The last 12 degrees of a curved cabinet door, 510 mm high with 280 mm inner and 300 mm outer radius, carry the handle and meet a flat door whose edge lies 5 mm beyond the curve's end and swings 2.0 mm closer as it opens; damp weather also grows the curved door by 2.4 mm that way. Measured back from the curve's end, a 10 mm round handle with an M4 screw sits at 6 degrees and mid-height and may take 200 N downward. At 9 degrees, two battens are screwed on 188 mm above and below it, and two magnetic-catch discs of 14 mm at 229.5 mm. The strip before it has a groove 6.2 mm wide and 5.5 mm deep, centred in the thickness, and hollows 3 mm deep and about 14 mm wide run down the outside every 6 degrees. We make 800 a year.

With strips of 6 degrees, a glue joint would fall exactly on the handle's screw. This strip therefore spans the full 12 degrees in one piece of quarter-sawn acacia, moulded, cut to length and bored.

It has two hollows, 3 degrees either side of the middle. Between them stays a land about 17 mm wide, so the 10 mm handle seats on the full thickness. Its screw hole is 4.5 mm, right through.

The free edge is cut back 1 mm, which makes the gap 6 mm. After 2.0 mm of swing and 2.4 mm of swelling, 1.6 mm is left instead of 0.6. Its outer corner is rounded 6 mm and the inner one 2 mm.

The other edge has a tongue 6 mm thick and 5 mm long. Pilot holes for battens and discs lie opposite a hollow; the deepest, 14 mm, leaves 3 mm of wood.

CAD program (FreeCAD, mm):

```python
"""Lock stave.

The origin is on the hollow back at the handle's axis, at mid-height and 6 degrees before the curve's end.
+X points to the free edge, +Y outward and +Z up. PULL_A and CATCH_A count from the start of the 90-degree curve.
"""

import math

import FreeCAD as App
import Part
from FreeCAD import Vector

RIGHT, LEFT = 1, -1
SIDES = (RIGHT, LEFT)
HEIGHT = 775
STONE_T = 18
BOARD = 18
EASE = 2
FLOOR, CASE_TOP = 210, HEIGHT - STONE_T  # underside and top of the case
RAIL_H = 55
OPENING = CASE_TOP - RAIL_H - FLOOR - BOARD
DOOR_R, DOOR_T, DOOR_H = 300, 20, 510
HINGE_GAP = 5
INNER_R = DOOR_R - DOOR_T
HEEL_R = 6
STAVE_A = 6
TONGUE_L, TONGUE_T = 5, 6  # each stave's tongue keeps it flush with the one before
SWELL_GAP = 6  # between a curved door and a flat one: the staves swell this way in a damp season
FLUTE_R, FLUTE_D = 10, 3
BOW_Z = (-188, 188)
PULL_HOLE = 4.5
PULL_A, CATCH_A = 90 - STAVE_A, 90 - 1.5 * STAVE_A
CATCH_H = 15
CATCH_Z = (OPENING - CATCH_H) / 2
BATTEN_PILOT = (2.5, 14)
SMALL_PILOT = (2, 12.5)
OVERCUT = 1  # pilot tools start this far outside the curved back


def turned(body, angle):
    """Along the back of a curved door."""
    return body.rotated(Vector(0, -INNER_R, 0), Vector(0, 0, 1), -angle)


def on_arc(radius, angle):
    """A point on a door's arc, at its foot, by its angle from the middle of the stave."""
    a = math.radians(angle)
    return Vector(radius * math.sin(a), radius * math.cos(a) - INNER_R, -DOOR_H / 2)


def pilots(heights, d, depth):
    """Blind holes square to the back, at these heights."""
    return Part.makeCompound(
        [
            Part.makeCylinder(d / 2, depth + OVERCUT, Vector(0, -OVERCUT, z), Vector(0, 1, 0))
            for z in heights
        ]
    )


def upright_edges(body):
    """The edges that run the full height."""
    return [e for e in body.Edges if e.BoundBox.ZLength > DOOR_H - 1]


flutes = 2
half = flutes * STAVE_A / 2

back = Part.Arc(on_arc(INNER_R, -half), on_arc(INNER_R, 0), on_arc(INNER_R, half))
front = Part.Arc(on_arc(DOOR_R, half), on_arc(DOOR_R, 0), on_arc(DOOR_R, -half))
outline = Part.Wire(
    [
        back.toShape(),
        Part.makeLine(on_arc(INNER_R, half), on_arc(DOOR_R, half)),
        front.toShape(),
        Part.makeLine(on_arc(DOOR_R, -half), on_arc(INNER_R, -half)),
    ]
)
stave = Part.Face(outline).extrude(Vector(0, 0, DOOR_H))

flute = Part.makeCylinder(
    FLUTE_R, DOOR_H, Vector(0, DOOR_T + FLUTE_R - FLUTE_D, -DOOR_H / 2)
)
for k in range(flutes):
    stave = stave.cut(turned(flute, (k + 0.5) * STAVE_A - half))

tongue = Part.makeBox(
    2 * TONGUE_L,
    TONGUE_T,
    DOOR_H,
    Vector(-TONGUE_L, (DOOR_T - TONGUE_T) / 2, -DOOR_H / 2),
)
tongue = tongue.makeFillet(1, upright_edges(tongue))
stave = stave.fuse(turned(tongue, -half))

gap_w = SWELL_GAP - HINGE_GAP
gap = Part.makeBox(
    2 * gap_w, 2 * DOOR_T, DOOR_H, Vector(-gap_w, -DOOR_T / 2, -DOOR_H / 2)
)
stave = stave.cut(turned(gap, half)).removeSplitter()

heel = max(upright_edges(stave), key=lambda e: e.CenterOfMass.x)
stave = stave.makeFillet(HEEL_R, [heel])
corner = on_arc(INNER_R, half)
inner = min(upright_edges(stave), key=lambda e: e.CenterOfMass.distanceToPoint(corner))
stave = stave.makeFillet(EASE, [inner])

pull_hole = Part.makeCylinder(
    PULL_HOLE / 2, 4 * DOOR_T, Vector(0, -2 * DOOR_T, 0), Vector(0, 1, 0)
)
stave = (
    stave.cut(pull_hole)
    .cut(turned(pilots(BOW_Z, *BATTEN_PILOT), CATCH_A - PULL_A))
    .cut(turned(pilots([s * CATCH_Z for s in SIDES], *SMALL_PILOT), CATCH_A - PULL_A))
)

result = stave
Part.show(result)
```
